A gate lead plugs onto this contact from outside, and an AWG24 wire is soldered to it inside the housing. The outside end must suit 2.8 x 0.5 mm push-on receptacles to IEC 61210, with 7 mm of free blade and up to 60 N of push or pull.

Measured down from the tip, the plastic floor that it is moulded into lies from 7.5 to 10 mm. The floor's edge is 5.2 mm to one side of the blade's centreline; only beyond that edge can a soldering iron reach down. The wire's joint must end up under silicone gel, whose surface is 13 mm below the tip. Later a plastic barrier comes down on that side, between 7.1 and 8.3 mm from the centreline, to 14.2 mm below the tip. 400,000 a year.

Everything fits in one flat blank of 0.5 mm brass, so no bend is needed: pierced, blanked, coined at the tip and tinned. Brass is springy enough for repeated plugging, and tin suits both the receptacle and the solder.

The blade is 2.8 mm wide and 7.5 mm long, with a 1.3 mm detent hole 1.6 mm from the tip and 10° lead-ins. As a free column it buckles near 140 N, well above the 60 N push.

In the floor it widens to a 4 mm shank with a 2 mm hole. Plastic fills the hole and takes the push in shear, about 60 / 6.3 = 10 MPa. Under the floor a wider flag resists pulling out.

From the flag a 3.2 mm tail runs sideways to a solder eye 7.2 mm from the centreline and 16.5 mm below the tip. There the iron can reach it, the gel covers it, and the barrier clears the tail by 0.7 mm.

The model, in CadQuery:

```python
"""Control tab, drawn from the middle of its tip, Z up.

TAB_X, FLAG_X and EYE_X count from the housing's middle; DECK_TOP, LID_Z, TAB_TOP and EYE_Z from the heat sink under it.
"""

from math import radians, tan
import cadquery as cq

WALL = 2
DECK_TOP = 23
LID_Z = DECK_TOP - WALL
TAB_W, TAB_T, TAB_L, TAB_HOLE, TAB_TIP, TAB_R = 2.8, 0.5, 7.5, 1.3, 1, 0.25
BEVEL_L, BEVEL = 0.7, 10
TAB_X = 47.7
TAB_TOP = 31
SHANK_W, FLAG_X, TAIL_W, EYE_X, EYE_Z = 4, 42.3, 3.2, 40.5, 14.5  # the tail brings the solder eye out from under the plastic floor
TAB_HOLES = ((0, -1.6, TAB_HOLE), (0, -8.75, 2), (EYE_X - TAB_X, EYE_Z - TAB_TOP, TAB_HOLE))  # from the tip, and diameter: detent; key for the plastic and solder eye


def tab_corners():
    """Outline from the tip, as (x, z, radius): blade, shank in the plastic floor, flag under it, and the tail with the eye."""
    flag, end, ceiling, low = FLAG_X - TAB_X, EYE_X - TAIL_W / 2 - TAB_X, LID_Z - TAB_TOP, EYE_Z - TAIL_W / 2 - TAB_TOP
    below = [(-TAB_W / 2, -TAB_L), (-SHANK_W / 2, -TAB_L), (-SHANK_W / 2, ceiling), (flag, ceiling), (flag, low + TAIL_W),
             (end, low + TAIL_W), (end, low), (SHANK_W / 2, low), (SHANK_W / 2, -TAB_L), (TAB_W / 2, -TAB_L)]
    return [(TAB_W / 2, 0, TAB_TIP), (-TAB_W / 2, 0, TAB_TIP), *[(x, z, TAB_R) for x, z in below]]


holes = TAB_HOLES

tab = (
    cq.Workplane("XZ")
    .polyline([corner[:2] for corner in tab_corners()])
    .close()
    .extrude(TAB_T / 2, both=True)
    .edges("|Y and (not >Z)")
    .fillet(TAB_R)
    .edges("|Y and >Z")
    .fillet(TAB_TIP)
)
for x, z, size in holes:
    tab = tab.cut(cq.Workplane("XZ").center(x, z).circle(size / 2).extrude(TAB_T, both=True))

for side in (-1, 1):  # lead-in on both faces
    face = side * TAB_T / 2
    wedge = (
        cq.Workplane("YZ")
        .polyline([(face, -BEVEL_L), (face, 0), (face - side * BEVEL_L * tan(radians(BEVEL)), 0)])
        .close()
        .extrude(TAB_W, both=True)
    )
    tab = tab.cut(wedge)

result = tab
```
